An operator's console needs a floor for its tower computer. The opening between the four bottom rails is 830 mm wide and 935 deep. Along the left and right rails, angle ledges 700 mm long reach 25 mm inward, with their upper faces 12 mm below the rails' tops. The finished floor should be level with those tops, so that the computer slides in from the front.

The computer weighs 8.5 kg and stands on a base 440 mm deep. Six cables of up to 7 mm, with plugs fitted, come up from below at the rear left, 250 mm left of the middle and 380 behind it.

The floor must lift out without tools. It is indoors and dry. Twelve consoles a year.

Twelve millimetres is the depth from ledge to rail top, so the floor is 12 mm plywood. It is stiff for its weight and needs no folded edges. One routing pass cuts the outline and the hole, and paint seals it.

At 828 × 933 mm it has 1 mm of play on each side. It simply rests on the ledges, so it lifts out by hand.

The free span between the ledges is 780 mm. If only the 440 mm strip under the computer carried its 83 N, the sag would be 83 × 780³ / (48 × 7,000 × 63,400) = 1.85 mm. The rest of the sheet helps, so less is likely.

A 60 mm hole at the given spot lets the plugs through as well as the cables.

The model, in CadQuery:

```python
"""Console floor."""

import cadquery as cq

CONSOLE = (830, 935)
FLOOR_T = 12

result = (
    cq.Workplane("XY")
    .rect(CONSOLE[0] - 2, CONSOLE[1] - 2)
    .extrude(FLOOR_T)
    .cut(cq.Workplane("XY").center(-250, 380).circle(60 / 2).extrude(FLOOR_T))  # cable way
)
```
